This part carries the motor of a spinning drone on five 0.8 mm carbon rods. Datum: centre of the motor's mounting face, z towards the propeller.

- Motor foot: 1.4 mm thick, 5.6 mm hub, three arms 2.8 mm wide at 80, 200 and 320 degrees, each with an M1.4 thread on a 6.6 mm circle. The motor must be replaceable.
- New propellers are pressed on the 1.5 mm shaft, which must be backed from below meanwhile.
- Rods (point; direction out): (-0.4, -4.2, -3.7; -0.49, 0.10, -0.87), (1.2, -5.1, -4; -0.43, -0.25, -0.87), (1, -6, -1.6; -0.28, -0.85, -0.44), (-5.2, -1.6, -1.7; -0.98, -0.10, -0.20), (-1.2, 4.6, -2.6; -0.68, 0.57, -0.47).
- Tracking ball, 4.5 mm: (5.9, 0.9, -6.9).
- Loads from the motor: 3.3 N sideways, 0.8 N along -z, 4.5 mN·m about z. The third rod also pulls with 7 N.
- Ten a year.

The motor's foot fixes the top of this piece and the rods fix its underside. PA12 powder printing joins the two without tooling, built with the motor's seat up.

The seat follows the three-armed foot with 0.2 mm of play and is 0.7 mm deep, so it guides the motor's threads to their holes. The 1.6 mm holes leave only 0.1 mm round each screw, so the screws then centre and clock the motor. Three M1.4 × 3 screws come from below. Their heads bear 1.6 mm under the face, which leaves 1.4 mm of thread, the foot's full thickness. The torque puts only 4.5/(3 × 3.3) = 0.45 N on each screw. Wells of 2.9 mm let the heads in, and a 5.6 mm lobe surrounds each well.

A 2 mm hole through the middle lets a pin back the shaft, so pressing on a propeller does not load the bearings.

Three of the rods arrive close together on the -y side. A 5.8 mm ball there gathers their bosses. All five rods are glued in drilled 0.9 mm bores.

The part in build123d (millimetres):

```python
"""Motor mount."""

from build123d import *

UP = (Align.CENTER, Align.CENTER, Align.MIN)
DOWN = (Align.CENTER, Align.CENTER, Align.MAX)
GLUE = 0.05  # bond line
NODE_D = 5
NODE_LEFT = Location((-12.8, -0.7, NODE_D / 2))
NODE_REAR = Location((5.5, 10.5, NODE_D / 2))
NODE_FRONT = Location((10.3, -12.7, NODE_D / 2))
LEFT_CELL = Location((-52.1, -0.8, 43.2), (-20, 20, -53.5))
REAR_CELL = Location((6.3, 44.6, 29.2), (2, 26, 29))
MOTOR = Location((37.6, 7.3, 63))
WEIGHT = Location((19, -63.5, 28.2))
SPUR_TIP = (-50, 27, 2.5)
ROD_STEP = 0.1
SOCKET_D, SOCKET_LEAD, DRILL_POINT = 0.9, 0.3, 0.27  # every socket is a drilled bore, closed all round the rod
BOSS_TIP_D, BOSS_ROOT_D = 2.4, 2.8
SETBACK = 1.3  # a rod stops this far short of the point where rods meet, unless its end sets its own stop
MARKER_D, MARKER_STUB_D = 4.5, 2.6
CELL_L = 35
CELL_T = 5
CELL_TAPE = 5
CELL_FACE = CELL_T / 2 + GLUE
PAD_D = 8
TAPE_MARGIN = 0.3
PADS = {
    "Far pad": LEFT_CELL * Pos(CELL_TAPE - CELL_L / 2 + TAPE_MARGIN + PAD_D / 2, 2.2, CELL_FACE),
    "Near pad": LEFT_CELL * Pos(5.5, 4.5, CELL_FACE),
    "Rear pad": REAR_CELL * Pos(-8, 2, CELL_FACE),
}
PAD_KNOB, FAR_KNOB = (0, -1, 1.5), (-1.4, -1.8, 2.1)
SADDLE_KNOBS = [(-7, -0.5, -4.2), (13, -1, -4.8), (15.5, -3.2, -4.2)]
CRADLE_KNOBS = [(-15.2, -1.5, -4.8), (-5, -7.5, -4.6)]
FOOT_PCD = 6.6
FOOT_T = 1.4
FOOT_HUB_D = 5.6
ARM_W = 2.8
ARM_TURN = 80
MOUNT_T, LOBE_D, LOBE_RADIUS, LOBE_Z = 2.6, 5.6, 4.2, -2.2
SEAT_DEPTH, SEAT_WALL, SEAT_PLAY, SEAT_LEAD = 0.7, 0.8, 0.2, 0.3
KEEL_D, KEEL = 5.8, (0.6, -4.6, -2.9)
SCREW_L = 3
SCREW_HOLE_D, SCREW_WELL_D, SCREW_SEAT = 1.6, 2.9, FOOT_T - SCREW_L
BACKING_D = 2  # a pin backs the shaft through this hole while a propeller is pressed on
FRAMES = {"Left node": NODE_LEFT, "Rear node": NODE_REAR, "Front node": NODE_FRONT, "Cell saddle": LEFT_CELL,
          "Board cradle": REAR_CELL, "Motor mount": MOTOR, "Weight shell": WEIGHT, **PADS}


def end(piece, point=(0, 0, 0), reach=3.8, stop=SETBACK, spare=GLUE, through=False):
    """A rod's end: it aims at point, stops at stop and leaves its boss at reach; its bore is spare deeper, or goes through."""
    return dict(piece=piece, point=Vector(point), reach=reach, stop=stop, spare=spare, through=through)


def fed(piece, point, reach, tail):
    """The rod is fed in through this node from behind, and ends flush at tail beyond point; the bores of a node pass one another with a wall between"""
    return end(piece, point, reach, -tail, through=True)


RODS = {
    "Front triangle rod": (end("Front node", (0, -0.2, -1.1), reach=3.9, stop=-0.2), end("Left node", (0.1, -1, -1.1), reach=3.2, stop=-0.4)),
    "Right triangle rod": (end("Front node", (1.4, 0.3, -0.6), reach=3.6, stop=0.1), end("Rear node", (1.2, 0.1, -0.6), reach=3.7, stop=-0.8)),
    "Rear triangle rod": (fed("Rear node", (-0.6, 1.1, -1.1), 3.5, 1.8), end("Left node", (-0.4, 1.1, -1.1), reach=3.8, stop=-0.5)),
    "Left cell strut": (fed("Left node", (-0.8, -0.2, 1.3), 3.6, 4.1), end("Cell saddle", SADDLE_KNOBS[1], stop=-0.5)),
    "Front cell strut": (fed("Front node", (0.3, 0.4, 2.4), 4.1, 2.7), end("Cell saddle", SADDLE_KNOBS[2], stop=-0.5)),
    "Rear cell strut": (fed("Rear node", (-0.1, 0, 1.9), 3.9, 2.7), end("Cell saddle", SADDLE_KNOBS[0], stop=-0.5)),
    "Rear board strut": (fed("Rear node", (-0.2, -1, 3.2), 3.3, 2.3), end("Board cradle", CRADLE_KNOBS[1], reach=6.5, stop=1)),
    "Left board strut": (fed("Left node", (1.1, 0, 1.7), 4.2, 4.6), end("Board cradle", CRADLE_KNOBS[0], reach=5.4, stop=1.4)),
    "Rear motor strut": (fed("Rear node", (0.7, -1.3, 1.4), 3.6, 3.9), end("Motor mount", (-0.4, -4.2, -3.7), reach=2.8, stop=-1.2)),
    "Front motor strut": (fed("Front node", (1.2, -1.1, 1.6), 4, 3.1), end("Motor mount", (1.2, -5.1, -4), reach=3, stop=-1)),
    "Weight strut": (fed("Front node", (-0.4, -0.3, 1.4), 4, 3.6), end("Weight shell", reach=11.5, stop=7.2)),
    "Weight stay": (end("Weight shell", (-1.7, 0.3, 0.3), reach=12.5, stop=8.2, spare=0.4), end("Motor mount", (1, -6, -1.6), reach=4.8, stop=0.7)),
    # The weight needs this third rod, fast at both ends, to bear the spin: the tie and the spur are two rods, glued where they meet at the left node
    "Weight tie": (fed("Left node", (-1.2, -2, -0.3), 3.2, 3.6), end("Weight shell", (-0.8, -0.8, 1.5), reach=15, stop=10)),
    "Spur rod": (end("Left node", (-1, 0, 0.1), reach=3.2, stop=0.4), end(None, SPUR_TIP, stop=0)),  # ends free and carries nothing
    "Cell tie": (end("Board cradle", CRADLE_KNOBS[0], reach=6, stop=1.4), end("Far pad", FAR_KNOB, reach=5.5, stop=0.5)),
    "Left motor tie": (end("Motor mount", (-5.2, -1.6, -1.7), reach=3.5, stop=0), end("Near pad", PAD_KNOB, reach=5.5, stop=0.5)),
    "Rear motor tie": (end("Motor mount", (-1.2, 4.6, -2.6), reach=4.2, stop=0.2), end("Rear pad", PAD_KNOB, stop=0.3)),
}
MARKERS = [
    ("Cell saddle", (-8, -6.8, -5.4), (-7.5, -5, -3.2)),
    ("Cell saddle", (15, -7.5, -5.7), (14, -4.5, -3.6)),
    ("Board cradle", (-8.6, -9.4, -6.5), CRADLE_KNOBS[1]),
    ("Motor mount", (5.9, 0.9, -6.9), (5.2, -1.6, -2.8)),
    ("Weight shell", (2.6, -4.4, -8), None),
]


def placed(frame, point):
    return (frame * Pos(Vector(point))).position


def turned(frame, way):
    return placed(frame, way) - frame.position


def rod_line(name):
    """Where a rod starts, the way it points, and its cut length."""
    first, last = RODS[name]
    a, b = (placed(FRAMES.get(e["piece"], Location()), e["point"]) for e in (first, last))
    way = (b - a).normalized()
    return a + way * first["stop"], way, ROD_STEP * round(((b - a).length - first["stop"] - last["stop"]) / ROD_STEP)


def sockets(piece):
    """For each rod on a piece: the plane of its mouth (z outward), the boss's length, the bore's depth, and whether it goes through."""
    back, found = FRAMES[piece].inverse(), []
    for name, ends in RODS.items():
        start, way, length = rod_line(name)
        for e, tip, out in zip(ends, (start, start + way * length), (way, -way)):
            if e["piece"] == piece:
                out = turned(back, out)
                mouth = Plane(e["point"] + out * e["reach"], z_dir=out)
                found.append((mouth, e["reach"], (mouth.origin - placed(back, tip)).length + e["spare"], e["through"]))
    return found


def back_mouth(mouth, depth):
    return Plane(mouth.offset(-depth).origin, z_dir=-mouth.z_dir)


def add_bosses(piece):
    for mouth, reach, depth, through in sockets(piece):
        with Locations(mouth):
            Cone(BOSS_ROOT_D / 2, BOSS_TIP_D / 2, reach, align=DOWN)
        if through:
            with Locations(back_mouth(mouth, depth)):
                Cone(BOSS_ROOT_D / 2, BOSS_TIP_D / 2, depth - reach, align=DOWN)


def drill(mouth, d, depth, lead=SOCKET_LEAD):
    """A drilled hole with its point and its lead-in, from a plane whose z points out of it."""
    r = d / 2
    with BuildSketch(mouth * Plane.XZ.location) as hole:
        Polygon((0, 1), (0, -depth - DRILL_POINT * d / SOCKET_D), (r, -depth), (r, -lead), (r + lead, 0), (r + lead, 1), align=None)
    revolve(hole.sketch, Axis(mouth.origin, mouth.z_dir), mode=Mode.SUBTRACT)


def cut_sockets(piece):
    for mouth, _, depth, through in sockets(piece):
        drill(mouth, SOCKET_D, depth)
        if through:
            drill(back_mouth(mouth, depth), SOCKET_D, depth / 2)


def add_strut(a, b, d, end_d=None):
    a, b = Vector(a), Vector(b)
    with Locations(Plane(a, z_dir=b - a)):
        if end_d:
            Cone(d / 2, end_d / 2, (b - a).length, align=UP)
        else:
            Cylinder(d / 2, (b - a).length, align=UP)


def add_marker_seats(piece):
    for carrier, centre, root in MARKERS:
        if carrier == piece:
            if root:
                add_strut(root, centre, MARKER_STUB_D)
            with Locations(centre):
                Sphere(MARKER_D / 2 + GLUE, mode=Mode.SUBTRACT)


def foot_outline(more=0.0):
    """The motor's three-armed foot, grown by more."""
    with BuildSketch() as outline:
        Circle(FOOT_HUB_D / 2 + more)
        with PolarLocations(FOOT_PCD / 4, 3, ARM_TURN):
            SlotCenterToCenter(FOOT_PCD / 2, ARM_W + 2 * more)
    return outline.sketch


with BuildPart() as part:
    rim = foot_outline(SEAT_PLAY + SEAT_WALL)
    extrude(rim, SEAT_DEPTH)
    extrude(rim, -MOUNT_T)
    with Locations((0, 0, LOBE_Z)):
        with PolarLocations(LOBE_RADIUS, 3, ARM_TURN):
            Sphere(LOBE_D / 2, rotation=(0, 90, 0))
    with Locations(KEEL):
        Sphere(KEEL_D / 2)
    add_bosses("Motor mount")
    add_marker_seats("Motor mount")
    # seat for the motor's foot, which it guides to the screw holes
    extrude(foot_outline(SEAT_PLAY), 2 * SEAT_DEPTH, mode=Mode.SUBTRACT)
    mouth = [Pos(0, 0, SEAT_DEPTH + rise) * foot_outline(SEAT_PLAY + SEAT_LEAD + rise) for rise in (-SEAT_LEAD, GLUE)]
    loft(mouth, mode=Mode.SUBTRACT)
    Hole(BACKING_D / 2)
    with Locations(Plane.XY.offset(SCREW_SEAT)), PolarLocations(FOOT_PCD / 2, 3, ARM_TURN):  # the foot's three M1.4 on a 6.6 circle
        Cylinder(SCREW_HOLE_D / 2, SCREW_L, align=UP, mode=Mode.SUBTRACT)
        Cone(SCREW_HOLE_D / 2 + 0.1, SCREW_HOLE_D / 2, 0.1, align=UP, mode=Mode.SUBTRACT)
        Cylinder(SCREW_WELL_D / 2, 2 * LOBE_D, align=DOWN, mode=Mode.SUBTRACT)
    cut_sockets("Motor mount")

result = part.part
```
